- Datum: joint face to the encoder housing, z = 0; stator face at z = 15.
- Job: closes a stepper motor's rear, carries its rear bearing and the encoder board.
- Stator: 85.5 mm square, its corners cut back 13.25 to pass the heads of the motor's M6 mounting screws; 52 mm bore. Its octagonal insulator, 76.6 across flats, reaches down to z = 7. Its 76 mm ring board, with a 55 mm hole, and pins reach down to z = 4.6.
- Motor socket under that board, on a tab 15 wide that reaches into the hole to y = -20.7: 15.7 wide about x = 1.5, y -21.3 to -31.2, z 1 to 5.4, with a latch ramp down to z = 0. Its plug, whose latch reaches z = -1.1, enters from -y after closing.
- Bearing: 35 x 11, z 5 to 16. It must slide but not creep; a spring washer below it needs 2 mm. Load 95 N.
- Housing: 78 mm bore, 2.5 deep; four M3 screws at (-24.5, -37.8) and quarter turns.
- Encoder board: face at z = -2, three M2.5 screws at radius 31, at 90, 235 and 305 degrees.
- Four M4 frame screws at (25, -38.5) and quarter turns, ending at z = 3.8.
- 2.5 mm pins at (-19.6, -39.5), both faces.
- 20,000 a year; about 100 C.

So many bosses, pockets and openings suit one die casting in A380, with the fits turned afterwards and the threads cut into the metal.

- A 51.97 mm spigot centres the cap in the stator, and a 77.97 mm ring, 1.5 high, centres the housing on the cap.
- The bearing seat goes down to z = 3, which leaves the washer its 2 mm. A groove of 37.4 mm takes an O-ring of 1.5 mm cord; with 1.2 mm of room it is squeezed 0.3 and grips the outer ring against turning, while the washer can still slide it.
- The hub has a bay 17.4 mm wide for the socket. A window 16.6 wide and 5.5 high, open toward the housing for the plug's latch, runs out through the side, so the plug goes in with the motor closed.
- Three posts, 2 mm high, carry the encoder board.
- The frame screws get about 6 mm of thread, 1.5 diameters.

The part in CadQuery (millimetres):

```python
"""Rear cap."""

from math import cos, radians, sin, tan
import cadquery as cq

FLANGE = 86
BODY, FLUTE, FLUTE_R, EDGE_R = 85.5, 13.25, 5, 3  # the flutes pass the head of an ISO 4762 M6
TIE_AT = (25, -38.5)
REAR_CAP_H = 15
LEAD_IN, EDGE = 0.4, 0.3
STOCK, OUTER_DRAFT, INNER_DRAFT, CAST_R = 0.5, 1, 2, 1
POCKET_FLAT, POCKET_R = 39, 6  # octagonal room for the end turns
REAR_FLOOR = 3
HUB_GROOVE_RADII, HUB_GROOVE_H = (20.3, 24), 12
SPIGOT_H, SPIGOT_PLAY = 2.5, 0.03
DOWEL_AT = (-19.6, -39.5)
DOWEL_D = 2.5
DOWEL_HOLE_H = 5.2
LIP_D = 30
REAR_HOLE_D = 24
REGISTER_D = 78
REGISTER_WALL = 3
REGISTER_H = 1.5
HOUSING_SCREW_AT = (-24.5, -37.8)
POST_D, POST_H, POST_RADIUS, POST_ANGLES = 6.5, 2, 31, (90, 235, 305)
WINDOW_W, WINDOW_H, WINDOW_Y = 16.6, 5.5, -20.9
BAY_W, BAY_Y = 17.4, -20.4  # a gap in the rear cap's hub, for the motor socket
RELIEF_D = 5
REAR_RELIEF_H = 7
TIE_RELIEF_H = 5
BOSS_Y = -52
POLES = 8
BORE_D = 52
HEADER_AT = (1.5, -22.3)
BEARING_D = 35
CLIP_PLAY = 0.1
O_RING_GROOVE = (37.4, 2)
O_RING_H = 7.5
POLE_PITCH = 360 / POLES


def turned(point, angle):
    c, s = cos(radians(angle)), sin(radians(angle))
    return (point[0] * c - point[1] * s, point[0] * s + point[1] * c)


def polar(radius, angle):
    return turned((radius, 0), angle)


def around(points, count):
    return [turned(p, k * 360 / count) for k in range(count) for p in points]


def lean(height, angle):
    return height * tan(radians(angle))


TIE_HOLES = around([TIE_AT], 4)
HOUSING_HOLES = around([HOUSING_SCREW_AT], 4)
POSTS = [polar(POST_RADIUS, a) for a in POST_ANGLES]


def body_outline():
    """The square with fluted corners."""
    half, wall = BODY / 2, BODY / 2 - FLUTE
    corners = around([(half, -wall), (half, wall), (wall, wall)], 4)
    inner = cq.selectors.BoxSelector((-wall - 1, -wall - 1, -1), (wall + 1, wall + 1, 1))
    return (
        cq.Sketch()
        .polygon([*corners, corners[0]])
        .vertices(">X or <X or >Y or <Y")
        .fillet(EDGE_R)
        .reset()
        .vertices(inner)
        .fillet(FLUTE_R)
        .reset()
    )


def octagon(flat, radius):
    corners = around([(flat, lean(flat, POLE_PITCH / 2))], POLES)
    return cq.Sketch().polygon([*corners, corners[0]]).vertices().fillet(radius).reset()


def drafted(sketch, origin, height, angle):
    """A sketch drawn up (or down) by height, narrowing by the draft angle."""
    return cq.Workplane("XY", origin=origin).placeSketch(sketch).extrude(height, taper=angle)


def drafted_box(width, y0, y1, z, height):
    """A rounded opening in line with the header, widening by the draft angle."""
    sketch = cq.Sketch().rect(width, y1 - y0).vertices().fillet(CAST_R).reset()
    return drafted(sketch, (HEADER_AT[0], (y0 + y1) / 2, z), height, -INNER_DRAFT)


def discs(diameter, points, z, height, angle, end_radius=0):
    """Round bosses or holes, drawn up (or down) by height, narrowing by the draft angle."""
    radius = diameter / 2
    cone = cq.Solid.makeCone(
        radius, radius - lean(abs(height), angle), abs(height), cq.Vector(0, 0, z), cq.Vector(0, 0, height)
    )
    if end_radius:
        end = ">Z" if height > 0 else "<Z"
        cone = cq.Workplane(obj=cone).faces(end).edges().fillet(end_radius).val()
    return cq.Workplane("XY").pushPoints(points).eachpoint(lambda loc: cone.moved(loc))


def lathed(corners):
    """A section of (radius, height) corners, turned about z."""
    return cq.Workplane("XZ").polyline(corners).close().revolve(360, (0, 0, 0), (0, 1, 0))


def bearing_hub(face, floor):
    """The cap's hub as cast, from its floor to just inside the stator bore."""
    tip = face + SPIGOT_H + STOCK
    radius = BORE_D / 2 + STOCK - lean(SPIGOT_H + STOCK, INNER_DRAFT)
    return discs(2 * radius, [(0, 0)], tip, floor - 1 - tip, -INNER_DRAFT)


def hub_groove(face):
    """The cored ring between the bearing's boss and the spigot."""
    tip = face + SPIGOT_H + STOCK
    (inner, outer), floor, slope = HUB_GROOVE_RADII, tip - HUB_GROOVE_H, lean(HUB_GROOVE_H, INNER_DRAFT)
    ring = lathed([(inner, tip), (outer, tip), (outer - slope, floor), (inner + slope, floor)])
    return ring.faces("<Z").edges().fillet(CAST_R)


def spigot_profile(diameter, face, way, height=SPIGOT_H):
    """A turned spigot, from its end to its shoulder."""
    tip = face + way * height
    return [(diameter / 2 - LEAD_IN, tip), (diameter / 2, tip - way * LEAD_IN), (diameter / 2, face)]


def spigot_cut(diameter, face, way, height=SPIGOT_H, from_radius=0):
    """What the lathe takes off round a spigot."""
    tip, clear = face + way * height, face + way * (height + 2)
    return lathed([(from_radius, clear), (from_radius, tip), *spigot_profile(diameter, face, way, height), (FLANGE, face), (FLANGE, clear)])


def dowel_hole(diameter, face, way):
    """A blind hole with a broken mouth, for a dowel that stands out that way."""
    radius, floor = diameter / 2, face - way * DOWEL_HOLE_H
    hole = lathed([(0, face), (radius + EDGE, face), (radius, face - way * EDGE), (radius, floor), (0, floor - way * lean(radius, 31))])
    return hole.translate((*DOWEL_AT, 0))


def rear_pocket():
    top = REAR_CAP_H + STOCK
    pocket = drafted(octagon(POCKET_FLAT, POCKET_R), (0, 0, top), REAR_FLOOR - top, INNER_DRAFT)
    return pocket.faces("<Z").edges().fillet(CAST_R)


def rear_cap_casting():
    top, under = REAR_CAP_H + STOCK, -REGISTER_H - STOCK
    inside = REGISTER_D - 2 * REGISTER_WALL
    cap = (
        drafted(body_outline(), (0, 0, top), -top - STOCK, OUTER_DRAFT)
        .cut(rear_pocket())
        .union(bearing_hub(REAR_CAP_H, REAR_FLOOR))
    )
    cap = (
        cap.edges("%CIRCLE")
        .filter(lambda e: abs(e.Center().z - REAR_FLOOR) < 0.001 and abs(e.radius() - BORE_D / 2 - 1) < 1)
        .fillet(CAST_R)
        .cut(hub_groove(REAR_CAP_H))
    )
    # Underside: the housing's register and three posts for the encoder board
    cap = (
        cap.union(discs(REGISTER_D + 2 * STOCK, [(0, 0)], -STOCK, -REGISTER_H, INNER_DRAFT))
        .cut(discs(inside, [(0, 0)], under, -under, 2 * INNER_DRAFT, CAST_R))
        .union(discs(POST_D, POSTS, 0, -POST_H, 2 * INNER_DRAFT))
    )
    # The motor socket drops into the bay, and its plug comes in by the window
    cap = cap.cut(drafted_box(BAY_W, -POST_RADIUS, BAY_Y, REAR_FLOOR, top + SPIGOT_H))
    cap = cap.cut(drafted_box(WINDOW_W, BOSS_Y, WINDOW_Y, WINDOW_H, under - WINDOW_H))
    for holes, depth in ((HOUSING_HOLES, REAR_RELIEF_H), (TIE_HOLES, TIE_RELIEF_H)):
        cap = cap.cut(discs(RELIEF_D, holes, top, -depth, INNER_DRAFT, CAST_R))
    return cap


def rear_bore():
    mouth, seat = REAR_CAP_H + SPIGOT_H, BEARING_D / 2
    return lathed(
        [
            (0, mouth),
            (seat + LEAD_IN, mouth),
            (seat, mouth - LEAD_IN),
            (seat, REAR_FLOOR),
            (REAR_HOLE_D / 2, REAR_FLOOR),
            (REAR_HOLE_D / 2, -1),
            (0, -1),
        ]
    )


def o_ring_groove():
    width = O_RING_GROOVE[1] + CLIP_PLAY
    z0, z1 = O_RING_H - width / 2, O_RING_H + width / 2
    return lathed([(LIP_D / 2, z0), (O_RING_GROOVE[0] / 2, z0), (O_RING_GROOVE[0] / 2, z1), (LIP_D / 2, z1)])


cap = (
    rear_cap_casting()
    .cut(spigot_cut(BORE_D - SPIGOT_PLAY, REAR_CAP_H, 1))
    .cut(spigot_cut(REGISTER_D - SPIGOT_PLAY, 0, -1, REGISTER_H, from_radius=REGISTER_D / 2 - REGISTER_WALL - STOCK))
    .cut(rear_bore())
    .cut(o_ring_groove())
    .cut(dowel_hole(DOWEL_D, 0, -1))
    .cut(dowel_hole(DOWEL_D, REAR_CAP_H, 1))
)
for thread, holes in ((4, TIE_HOLES), (3, HOUSING_HOLES), (2.5, POSTS)):
    cap = cap.cut(cq.Workplane("XY").pushPoints(holes).circle(thread / 2).extrude(2 * REAR_CAP_H, both=True))

result = cap
```
